A fuse tube needs a top fitting that a line worker can grip with a stick and that a screw cap closes.

Datum: the tube's upper end, on its axis; front is away from the insulator.
- Tube: 25 mm outside, wall 4 mm. Spring pins 3 x 6 mm, 17 mm below the datum, may enter its wall by 2 mm.
- Cap: M22 x 1.5 inside, with 9.5 mm of thread. It clamps the fuse link's 19 mm button on this part, 23 mm above the datum. The link needs a 13 mm bore.
- The stick has a 12 mm prong. It pushes or pulls with 200 N, square to the tube, from the front.
- Guides at the datum's height leave 32 mm between them. A stop bar stands 17 mm behind the axis, from 8.5 mm below the datum upward.
- Outdoors. Volume: 30,000 a year.

A ring in front gives the stick a wide target: 37 mm inside, 45 mm outside, with a rounded 7 x 4 mm section. Taken as a free ring, 200 N bends it with 200 x 20.5 / π = 1.3 N m. On 14.3 mm³ that is 91 MPa, below the 120 or so that cast brass stands. A 4 mm web joins the ring to the body.

Machining this from bar would waste most of the metal, so it is investment cast. The neck is cast with stock, then turned and threaded.

The body is 30 mm across. That leaves 1 mm to each guide and 2 mm to the stop bar. Its socket is 25.3 mm wide, giving the adhesive 0.15 mm all round, and takes 35 mm of tube. Three pins back up the bond, one behind and two at 60 degrees from the front, clear of the ring. Small bosses give them more length in the metal. Above, a 13 mm bore runs through a 19.5 mm neck to 10 mm of thread.

The model, in build123d:

```python
"""Upper ferrule.

The origin is on the axis at the ferrule's lower end, 35 mm below the datum; z runs up the tube and x to the front.
TUBE_TO, UPPER_FERRULE_Z and UPPER_PIN_Z count from a level 68 mm below the datum.
"""

from build123d import *

CAST_FILLET = 0.5
TUBE_D = 25
TUBE_TO = 68
BORE_D = 13
BOND = 0.15
FERRULE_D = 30
FERRULE_ROUND = 2
UPPER_FERRULE_Z = 33
UPPER_FERRULE_L = 39
NECK_D, NECK_L = 19.5, 9
THREAD_D = 22
THREAD_L = 10
THREAD_CHAMFER = 1
RING_X, RING_Z, RING_D, RING_T, RING_W = 53.5, -1, 45, 4, 7
RING_WEB, RING_WEB_T = [(14, 0, 0), (29, 0, 4), (33, -4, 0), (41, 15, 0), (36, 16, 4), (30, 23, 5), (14, 23, 0)], 4
PIN_D = 3
PIN_L = 6
PIN_BOSS_D = 6
PIN_GRIP = 2  # the pins end half way through the tube's wall
UPPER_PIN_Z = 51
UPPER_PINS = (-60, 60, 180)
UPWARD, DOWNWARD = (Align.CENTER, Align.CENTER, Align.MIN), (Align.CENTER, Align.CENTER, Align.MAX)


def rounded(corners, plane=Plane.XZ):
    """A face from corners given as (x, y, radius)."""
    with BuildSketch(plane) as face:
        with BuildLine():
            Polyline([c[:2] for c in corners], close=True)
        make_face()
        for x, y, radius in corners:
            if radius:
                fillet(face.vertices().sort_by_distance((x, y))[0], radius)
    return face.sketch


PIN_R = TUBE_D / 2 - PIN_GRIP + PIN_L
TUBE_SOCKET_L = TUBE_TO - UPPER_FERRULE_Z + BOND
NECK_TOP = UPPER_FERRULE_L + NECK_L + THREAD_L


def pin_seats(z, angles):
    """The outer ends of a ferrule's radial pins."""
    return [Rot(0, 0, angle) * Pos(PIN_R, 0, z) * Rot(0, 90, 0) for angle in angles]


UPPER_SEATS = pin_seats(UPPER_PIN_Z - UPPER_FERRULE_Z, UPPER_PINS)


def upper_ferrule_body():
    with BuildPart() as body:
        Cylinder(FERRULE_D / 2, UPPER_FERRULE_L, align=UPWARD)
        fillet(body.edges().sort_by(Axis.Z)[-1], FERRULE_ROUND)
        extrude(rounded(RING_WEB), RING_WEB_T / 2, both=True)
        fillet(body.edges(Select.NEW).filter_by(Axis.Z), FERRULE_ROUND)
        with Locations(Location((RING_X, 0, RING_Z), (90, 0, 0))):
            Hole((RING_D - RING_T) / 2)
        with BuildSketch(Plane.XY.offset(RING_Z)):
            with Locations((RING_X + (RING_D - RING_T) / 2, 0)):
                SlotOverall(RING_W, RING_T, rotation=90)
        revolve(axis=Axis((RING_X, 0, RING_Z), (0, 1, 0)))
        with Locations(UPPER_SEATS):
            Cone(PIN_BOSS_D, PIN_BOSS_D / 2, PIN_BOSS_D / 2, align=DOWNWARD)
        Hole(TUBE_D / 2 + BOND, TUBE_SOCKET_L)
        fillet(body.edges(Select.LAST).sort_by(Axis.Z)[-1], CAST_FILLET)
    return body.part


with BuildPart() as ferrule:
    add(upper_ferrule_body())
    with Locations((0, 0, NECK_TOP)):
        Cylinder(NECK_D / 2, NECK_L + THREAD_L, align=DOWNWARD)
        Cylinder(THREAD_D / 2, THREAD_L, align=DOWNWARD)
    chamfer(ferrule.edges().sort_by(Axis.Z)[-1], THREAD_CHAMFER)
    Hole(BORE_D / 2)
    with Locations(UPPER_SEATS):
        Hole(PIN_D / 2, PIN_L)

result = ferrule.part
```
